A pushrod moves the jaw of an animatronic fish, but its ball has to stand clear of the jaw's side. Design the piece that holds it. It stands square on a flat plastic cheek 3 mm thick, held by one M2 × 8 screw from behind, and its far end, 11.3 mm from the cheek, seats a ball 4 mm long that a second M2 × 8 screw fixes. The rod pushes and pulls sideways at the ball's centre, 13.3 mm from the cheek, with up to 55 N, reversing at every bite. Only one is wanted.

What matters is that a single M2 screw must hold the post upright against 55 N × 13.3 mm = 730 N mm. A broad foot does that. At 7 mm diameter, less the chamfer, the post would tip about an edge 3.2 mm from the screw, which pulls on it with about 230 N. A 4 mm post would nearly double that.

I turn it from aluminium bar, 11.3 mm long, and tap it M2 right through. One thread then serves both ends: the lower screw enters 5 mm and the upper one 4 mm, so they don't meet. Aluminium holds such a small thread better than plastic would under a reversing load. Both ends have a 0.3 mm chamfer.

The model, in FreeCAD:

```python
"""Jaw post."""

import FreeCAD as App
import Part
from FreeCAD import Vector

LEAD_IN = 0.3
JAW_POST_D, JAW_POST_LENGTH = 7, 11.3

d = JAW_POST_D
bore = 2
length = JAW_POST_LENGTH

tube = Part.makeCylinder(d / 2, length)
rims = [e for e in tube.Edges if isinstance(e.Curve, Part.Circle)]
tube = tube.makeChamfer(LEAD_IN, rims)
tube = tube.cut(Part.makeCylinder(bore / 2, length + 2, Vector(0, 0, -1)))

result = tube
Part.show(result)
```
